In a three-phase plug the fuses stand wider apart than the terminals. This conductor bridges the offset for the two outer phases, at 16 A each. The datum is the terminal screw's axis, with y toward the fuse.
- The fuse clip's fixing screw, 2.2 mm, is at y = 21.4, offset 3.8 mm sideways: to the left in one phase, to the right in the other.
- The clip's jaws are 6 mm wide along y. Its tab, 5.8 mm wide, reaches 8 mm from the fixing screw toward the terminal and gets welded on top.
- The terminal is a cage 6.5 mm long and 5.3 wide inside. Its screw presses on the conductor's top, and the core is drawn up against its underside.
- Both ends lie on one level deck; 1 mm of height is available.
- 40,000 a year, and one part number if possible.

Both ends lie at one level, so the bar can stay flat, and a flat bar can be turned over. One blank then serves the left and the right phase, with one die for all 40,000.

It is half-hard copper strip, 5 x 1 mm, which leaves 0.15 mm a side in the cage. The straight parts carry 16 / 5 = 3.2 A/mm². Between y = 9.5 and 15.5 the bar slants by the 3.8 mm offset. Its true width there drops to 4.2 mm, so the density rises to 3.8 A/mm². Over so short a length that costs about 0.01 W.

The tip runs 5.5 mm past the terminal's screw, beyond the cage's end at 3.25, so it can be supported there. The other end stops flush with the clip, and a 2.4 mm hole clears the fixing screw. Silver goes on before the clip is welded, as the lap between the two would hold plating bath.

The part in FreeCAD (millimetres):

```python
"""Cranked bar."""

import FreeCAD as App
import Part
from FreeCAD import Vector

FUSE_L = 31.5
CAP_L = 6.3
FUSE_PITCH = 13
FUSE_Y = -44
CLIP_Y = (FUSE_L - CAP_L) / 2
TERMINAL_PITCH = 9.2
TERMINAL_Y = -78
STRIP_W, STRIP_T, STRIP_TIP, LINK_BAR_L, CRANK = 5, 1, 5.5, 9, (9.5, 15.5)  # copper bars, from the terminal's screw: 3.2 A/mm2
LOAD_CLIP = FUSE_Y - CLIP_Y - TERMINAL_Y
CRANKED_BAR = (FUSE_PITCH - TERMINAL_PITCH, LOAD_CLIP)
CLIP_W = 6
SMALL_CLEAR = 2.4


def bar_outline(crank, clip):
    """A terminal's bar, about the terminal's screw."""
    line = [(0, -STRIP_TIP), *([(0, CRANK[0]), (crank, CRANK[1])] if crank else []), (crank, clip + CLIP_W / 2 if clip else LINK_BAR_L)]
    return [Vector(x + STRIP_W / 2, y, 0) for x, y in line] + [Vector(x - STRIP_W / 2, y, 0) for x, y in reversed(line)]


def make_bar(crank, clip):
    points = bar_outline(crank, clip)
    bar = Part.Face(Part.makePolygon(points + points[:1])).extrude(Vector(0, 0, STRIP_T))
    if clip:
        bar = bar.cut(Part.makeCylinder(SMALL_CLEAR / 2, STRIP_T + 2, Vector(crank, clip, -1)))
    return bar


result = make_bar(*CRANKED_BAR)
Part.show(result)
```
